Four of these hold a terminal against the back of a panel, so 20,000 are needed a year. Measured outward from a 6-32 stud (3.5 mm) on the terminal's rear face, the case ends at 11.5 mm, a rear guard's tab begins at 18.8 mm and the panel's hole for an M3 screw is at 24 mm. The panel's rear face lies 23.2 mm forward of the terminal's rear face, and this distance sets the squeeze of a foam seal: closed-cell EPDM, 3 mm thick, pressed to 2 mm over about 2,700 mm² of the panel. A thumb nut with an 8 mm shoulder clamps the part on the stud; the M3 screw clamps it between panel and tab. A leaning hand pushes the terminal back with up to 20 N at each one, on top of the seal's push. The air is that of a clean equipment room.

Stainless strip needs no coating that could flake in a clean room, and 20,000 a year pays for a progressive die.

The strip is bent into a Z. One leg lies on the terminal's rear face, the web runs forward between 14.8 and 16 mm from the stud, clear of both case and tab, and the foot turns outward to 32 mm. The 23.2 mm step is held by the tool, so the fitter can't alter the seal's squeeze.

Strip of 11 × 1.2 mm leaves 7 mm beside each 4 mm hole. The case's edge is 12.5 mm from the screw, so 20 N gives at most 20 × 12.5 / (7 × 1.2² / 6) = 149 MPa, below annealed strip's yield of about 205 MPa. The seal's push adds to that, and about 7 N of it at each bracket would use up the margin. A soft grade of such foam takes 14 to 35 kPa for a squeeze of a quarter, which is 9 to 24 N at each bracket. The push of gas in closed cells grows as x / (1 − x) with the squeeze x, so a third takes about half as much again, 14 to 35 N. With the hand's 20 N the stress can thus reach about 253 to 409 MPa, so annealed strip is too weak. The strip is therefore quarter-hard 304, which yields at 515 MPa or more and leaves room for 49 N of the seal's push at each bracket. A firmer grade of foam can exceed that, so the seal's designer is asked to keep to the soft one, with at most 35 kPa for a squeeze of a quarter. A proof load is still needed.

Bends have an inner radius of one thickness, which quarter-hard strip of this gauge takes. The tool overbends it to allow for its greater spring-back. End corners are rounded to 0.6 mm, because sharp punch corners chip.

CAD program (FreeCAD, mm):

```python
"""Bracket."""

import math

import FreeCAD as App
import Part
from FreeCAD import Vector

CASE_H = 26.9
FRONT_Z = 0.8
LEDGE_Z = 6.5
REAR_Z = FRONT_Z + CASE_H
GASKET_T = 3
BRACKET_W, BRACKET_T, BRACKET_R = 11, 1.2, 1.2  # quarter-hard 304 strip; annealed could yield
BRACKET_CORNER = 0.6  # sharp punch corners chip
BRACKET_HEEL, BRACKET_WEB, BRACKET_TOE = -7, 16, 32  # from the stud
BRACKET_HOLE, FOOT_HOLE_X = 4, 24
FOOT_Z = LEDGE_Z - GASKET_T * 2 / 3  # with the feet on the panel the gasket is squeezed by a third
BRACKET_DROP = REAR_Z - FOOT_Z


def bend(centre, radius, start, end):
    """Arc in the XZ plane between two angles in degrees."""
    points = [centre + Vector(radius * math.cos(a), 0, radius * math.sin(a))
              for a in map(math.radians, (start, (start + end) / 2, end))]
    return Part.Arc(*points).toShape()


inner, foot = BRACKET_WEB - BRACKET_T, -BRACKET_DROP
y = -BRACKET_W / 2
top = Vector(inner - BRACKET_R, y, -BRACKET_R)
bottom = Vector(BRACKET_WEB + BRACKET_R, y, foot + BRACKET_T + BRACKET_R)

heel_low, heel_high = Vector(BRACKET_HEEL, y, 0), Vector(BRACKET_HEEL, y, BRACKET_T)
toe_low, toe_high = Vector(BRACKET_TOE, y, foot), Vector(BRACKET_TOE, y, foot + BRACKET_T)
profile = Part.Wire([
    Part.makeLine(heel_low, Vector(top.x, y, 0)),
    bend(top, BRACKET_R, 90, 0),
    Part.makeLine(Vector(inner, y, top.z), Vector(inner, y, bottom.z)),
    bend(bottom, BRACKET_R + BRACKET_T, 180, 270),
    Part.makeLine(Vector(bottom.x, y, foot), toe_low),
    Part.makeLine(toe_low, toe_high),
    Part.makeLine(toe_high, Vector(bottom.x, y, foot + BRACKET_T)),
    bend(bottom, BRACKET_R, 270, 180),
    Part.makeLine(Vector(BRACKET_WEB, y, bottom.z), Vector(BRACKET_WEB, y, top.z)),
    bend(top, BRACKET_R + BRACKET_T, 0, 90),
    Part.makeLine(Vector(top.x, y, BRACKET_T), heel_high),
    Part.makeLine(heel_high, heel_low),
])
bracket = Part.Face(profile).extrude(Vector(0, BRACKET_W, 0))

ends = [e for e in bracket.Edges
        if abs(e.BoundBox.ZLength - BRACKET_T) < 0.01 and e.BoundBox.YLength < 0.01
        and min(abs(e.CenterOfMass.x - BRACKET_HEEL), abs(e.CenterOfMass.x - BRACKET_TOE)) < 0.01]
bracket = bracket.makeFillet(BRACKET_CORNER, ends)

for x in (0, FOOT_HOLE_X):
    bracket = bracket.cut(Part.makeCylinder(BRACKET_HOLE / 2, BRACKET_DROP + 3 * BRACKET_T,
                                            Vector(x, 0, foot - BRACKET_T)))

result = bracket
Part.show(result)
```
